The middle section of an upright 1.5 kW pump motor holds the stator, joins two end shields and sheds heat.

Datum: the axis and the stator's mid-length, fan end up.
- Stator: steel, 135.15 mm across, 90 mm long, inserted from above. A 3 x 10 mm spring pin at +22, on the terminal box's side, keys it against 12 N m.
- Lower shield at -76: 149 mm socket, 5 mm deep.
- Upper shield at +76: 134.95 mm spigot, 4 mm long; pushes sideways with 350 N.
- Four M5 tie bolts on the diagonals, 79 mm from the axis.
- Terminal box: 68 x 60 mm seat, 91 mm from the axis, centred at +34; M5 screws on 58 x 50 mm. Leads pass a 12 mm grommet hole at +54.
- 375 W of heat; a fan blows down the outside.
- IP55, 40 °C air, coolant mist.
- 3,000 a year.

Heat and volume point to die-cast aluminium: A380 conducts well, fills thin fins and weighs far less than iron.

The bore is 135 mm, so the stator sits 0.15 mm tight and goes in with the housing heated. If the 5 mm wall took all the stretch, it would see 0.15 / 135 x 71,000 = 79 MPa. A shoulder 2.25 mm wide stops the core at -45. Aluminium grows more than steel and eases its grip when hot, so the wall has a 3 mm hole for the pin. It lies inside the neck, under the terminal box.

Fins run lengthwise, with the air. They stand in four banks, parallel within each, so that four slides can draw off them. They are at least 2.2 mm thick at the tip, drafted 2.5 degrees, and reach 88 mm radius. The banks also carry notched pads.

The lower end has a spigot of 148.95 x 4 mm; the stator bore itself centres the upper shield. Ears at both ends guide the tie bolts through 5.5 mm holes. The neck has 4 mm walls, thickened at the corners for the M5 threads.

The part in build123d (millimetres):

```python
"""Motor housing."""

import math
from functools import cache
from build123d import *

HOUSING_L = 152
DIAGONAL = 45  # the tie bolts and their ears lie on the diagonals
PLAY = 0.05  # off each spigot
TAP_DRILL, TAP_ROOM = {4: 3.3, 5: 4.2, 6: 5, 8: 6.8}, 2.5
NECK_TAP = (5, 12)
CLEAR = {4: 4.5, 5: 5.5, 6: 6.6, 8: 9}
SHELL_R, FIN_R, FIN_END_R, FIN_SLOPE_Z = 72.5, 88, 80, 51
FINS, FIN_PITCH, FIN_T, FIN_DRAFT = 10, 11, 2.2, 2.5
PAD_H, PAD_Y, PAD_Z, PAD_W, PAD_L = 74, 45, 27.5, 12.5, 45
NOTCH_ZS, NOTCH_W, NOTCH_DEPTH = (-40, -15, 15, 40), 8.5, 11
TIE_R = 79
EAR_L = 12.5
EAR_R = 6
NECK_H, NECK_L, NECK_W, BOX_Z = 91, 68, 60, 34
NECK_SCREWS, NECK_SINK, NECK_WALL, LEAD_X = (58, 50), 6, 4, 20
LEAD_D = 12
GROMMET_D = 16
GROMMET_R = 70.2
FRONT_BORE, WAIST_D, REGISTER_D, REGISTER_H = 138, 130.5, 149, 4
STATOR_D = 135
CORE_L = 90
PIN_X = -12
PIN_D = 3
PIN_L = 10
NECK_TOP = Plane((NECK_H, 0, BOX_Z), x_dir=(0, 0, 1), z_dir=(1, 0, 0))
PIN_SEAT, GROMMET_SEAT = NECK_TOP.location * Pos(PIN_X, 0, SHELL_R - NECK_H), NECK_TOP.location * Pos(LEAD_X, 0, GROMMET_R - NECK_H)
UP = (Align.CENTER, Align.CENTER, Align.MIN)


def four(radius, z, start=DIAGONAL):
    return [Rot(0, 0, start + 90 * i) * Pos(radius, 0, z) for i in range(4)]


def grid(dx, dy, nx=2, ny=2, z=0):
    return [Pos(dx * (i - (nx - 1) / 2), dy * (j - (ny - 1) / 2), z) for j in range(ny) for i in range(nx)]


def turned(*points, arc=360):
    """A body of revolution through (r, z) or (r, z, corner radius)."""
    with BuildPart() as body:
        with BuildSketch(Plane.XZ) as section:
            with BuildLine():
                Polyline(*[p[:2] for p in points], close=True)
            make_face()
            for r, z, radius in (p for p in points if len(p) == 3):
                fillet(section.vertices().sort_by_distance((r, z, 0))[0], radius)
        revolve(axis=Axis.Z, revolution_arc=arc)
    return body.part


def tapped(d, depth):
    """A blind tapped hole below z = 0, drilled a little deeper than its thread."""
    r, floor = TAP_DRILL[d] / 2, -depth - TAP_ROOM
    return turned((0, 0), (d / 2, 0), (d / 2, -depth), (r, -depth), (r, floor), (0, floor - 0.6 * r))


def fin(y):
    """A fin that points along +x, with its tip on the circle of the fins."""
    end = HOUSING_L / 2
    tip, low, root = (math.sqrt(r**2 - y**2) for r in (FIN_R, FIN_END_R, SHELL_R - 2.5))
    with BuildPart() as blade:
        with BuildSketch(Plane.XZ.offset(-y)) as outline:
            with BuildLine():
                Polyline((low, end - 1.5), (root, end - 0.7), (root, 1 - end), (tip, 3 - end), (tip, FIN_SLOPE_Z))
                RadiusArc((tip, FIN_SLOPE_Z), (low, end - 1.5), -FIN_R)
            make_face()
            fillet(outline.vertices().sort_by(Axis.Y)[1], 4)
        extrude(amount=FIN_PITCH / 2, both=True)
        with BuildSketch():
            with Locations((FIN_R - 19, y)):
                Trapezoid(FIN_T + 80 * math.tan(math.radians(FIN_DRAFT)), 40, 90 - FIN_DRAFT, rotation=-90)
            Circle(FIN_R, mode=Mode.INTERSECT)
        extrude(amount=end, both=True, mode=Mode.INTERSECT)
    return blade.part


@cache
def fin_bank():
    """A quarter of the fins, with the notched pads that take bolt-on feet."""
    with BuildPart() as bank:
        add([fin(place.position.Y) for place in grid(0, FIN_PITCH, 1, FINS)])
        with BuildSketch(Plane.YZ.offset(PAD_H)):
            with GridLocations(2 * PAD_Y, 2 * PAD_Z, 2, 2):
                Rectangle(PAD_W, PAD_L)
        extrude(amount=-25, taper=-FIN_DRAFT)
        with BuildSketch(Plane.YZ.offset(PAD_H)):  # nut pockets
            with GridLocations(2 * PAD_Y - 2, 2 * PAD_Z, 2, 2), GridLocations(0, PAD_L / 2 - 1, 1, 2):
                Rectangle(7.5, PAD_L / 2 - 4)
        extrude(amount=-22, taper=3, mode=Mode.SUBTRACT)
        with BuildSketch(Plane.XZ.offset(PAD_Y + 4), Plane.XZ.offset(-PAD_Y - 4)) as notches:
            with Locations([(PAD_H - NOTCH_DEPTH / 2 + 0.5, z) for z in NOTCH_ZS]):
                Trapezoid(NOTCH_W, NOTCH_DEPTH + 1, 87, rotation=90)
            fillet(notches.vertices().group_by(Axis.X)[0], 3)
        extrude(amount=5, both=True, mode=Mode.SUBTRACT)
    return bank.part


def ear_pair(end):
    """The two ears that guide a tie bolt, and the rib between them; their flanks are drafted along the slides, like the fins."""
    centre, between = TIE_R * math.cos(math.radians(DIAGONAL)), HOUSING_L / 2 - EAR_L
    tip, flank = centre + EAR_R, centre - EAR_R - 0.5
    root = flank - (tip - flank) * math.tan(math.radians(FIN_DRAFT))
    with BuildPart() as ears:
        with BuildSketch() as ear:
            Polygon((root, root), (tip, flank), (tip, tip), (flank, tip), align=None)
            fillet(ear.vertices().sort_by_distance((0, 0, 0))[-1], EAR_R)
        extrude(amount=end, both=True)
        add(turned((0, 6 - between), (FIN_R, -between), (FIN_R, between), (0, between - 6)), mode=Mode.SUBTRACT)
        with Locations((centre - 4.2, centre - 4.2)):
            Box(3.4, 3.4, HOUSING_L - EAR_L)
    return ears.part


def neck_opening():
    with BuildSketch() as opening:
        Rectangle(NECK_L - 2 * NECK_WALL, NECK_W - 2 * NECK_WALL)
        with GridLocations(NECK_L, NECK_W, 2, 2):
            Rectangle(20, 20, mode=Mode.SUBTRACT)
    return opening.sketch


def housing_body(stock=0):
    end, rim, nose, register = HOUSING_L / 2 + stock, 3 - HOUSING_L / 2, -HOUSING_L / 2 - REGISTER_H, (REGISTER_D - PLAY) / 2 + stock
    with BuildPart() as body:
        add(fin_bank())
        with BuildSketch(NECK_TOP.offset(stock)):
            RectangleRounded(NECK_L - stock / 10, NECK_W - stock / 10, 0.5)
        extrude(amount=-30, taper=-FIN_DRAFT)
        with BuildSketch(NECK_TOP.offset(stock)):
            add(neck_opening())
        extrude(amount=-30, taper=FIN_DRAFT, mode=Mode.SUBTRACT)
        add(turned((0, nose), (register, nose), (register + stock / 4, -end), (TIE_R, -end), (TIE_R, rim), (SHELL_R, rim + 0.5), (SHELL_R, end), (0, end)))
        with PolarLocations(0, 4):
            add(ear_pair(end))
        with PolarLocations(0, 3, 90, 270):
            add(fin_bank())
        with Locations(GROMMET_SEAT):  # a flat for the grommet
            Cone(GROMMET_D / 2 + 0.6, GROMMET_D / 2 + 1, 3, align=UP, mode=Mode.SUBTRACT)
    return body.part


def front_bore():
    """Cast to size; its waist is the stator's shoulder."""
    nose = -HOUSING_L / 2 - REGISTER_H
    return turned((0, nose), (FRONT_BORE / 2, nose), (WAIST_D / 2, -CORE_L / 2), (0, -CORE_L / 2))


with BuildPart() as housing:
    add(housing_body())
    with Locations((0, 0, HOUSING_L / 2)):
        Hole(STATOR_D / 2, (HOUSING_L + CORE_L) / 2)
    add(front_bore(), mode=Mode.SUBTRACT)
    with Locations(four(TIE_R, 0)):
        Hole(CLEAR[5] / 2)
    with Locations(NECK_TOP):
        with Locations(grid(*NECK_SCREWS)):
            Hole(CLEAR[5] / 2, NECK_SINK)
        with Locations(grid(*NECK_SCREWS, z=-NECK_SINK)):
            add(tapped(*NECK_TAP), mode=Mode.SUBTRACT)
    with Locations(GROMMET_SEAT):
        Hole(LEAD_D / 2, 10)
    with Locations(PIN_SEAT):
        Hole(PIN_D / 2, PIN_L)

result = housing.part
```
